Cooling air for a pit furnace is blown through a damper into a level steel duct, 114.3 mm outside with a 3.6 mm wall, and this part ends the duct and holds the damper. Its front face lies flush with the duct's end, 155 mm outside the furnace shell, against a damper face 166 mm high and 160 mm wide; four M6 bolts, spaced 141 mm in height and 135 mm in width about the duct's axis, pass through both and on through the blower's flange. The damper weighs 2.7 kg, the air is at hall temperature and about 800 Pa, the place is a concrete pit, and 40 pieces are needed a year.

The loads are slight: 2.7 × 9.81 = 26 N of damper, and 800 Pa on the 107 mm bore, which is 7 N. What matters is a flat face that meets the damper all round.

I therefore use a plain plate 8 mm thick, more than twice the duct's wall, so that the weld to the duct pulls it out of flat less. The outline repeats the damper's 166 × 160 mm, with 8 mm corners, and so backs its whole face.

The hole is 116 mm, 1.7 mm over the duct's nominal size. Tube is supplied to ±1% on its diameter, so the duct may measure 115.4 mm, and a close hole of 114.5 mm would be 0.9 mm too small for it. The flange is centred by an even gap round the duct before it is tacked. Four 6.6 mm holes clear the M6 bolts. They lie 36 mm of solid plate away from the duct's hole, so the bolt heads and washers stay clear of the weld behind.

S235 suits the welded duct and is painted against the damp of the pit. The outline and the large hole are profile-cut, and the bolt holes are drilled.

The part in CadQuery (millimetres):

```python
"""Duct flange. X is its height in place, Y its width, and Z the duct's axis."""

import cadquery as cq

CLEAR = {4: 4.5, 6: 6.6, 8: 9, 10: 11, 12: 13.5, 16: 17.5, 20: 22}  # ISO 273, medium
DUCT_D = 114.3
DUCT_FLANGE_T = 8
AIR_FLANGE = (166, 160)
AIR_BOLTS = (141, 135)

inside = DUCT_D + 1.7  # the tube may be 1% over its nominal size
t = DUCT_FLANGE_T

result = (
    cq.Workplane("XY")
    .rect(*AIR_FLANGE)
    .extrude(t)
    .edges("|Z")
    .fillet(8)
    .cut(cq.Workplane("XY").circle(inside / 2).extrude(t))
    .cut(cq.Workplane("XY").rarray(*AIR_BOLTS, 2, 2).circle(CLEAR[6] / 2).extrude(t))
)
```
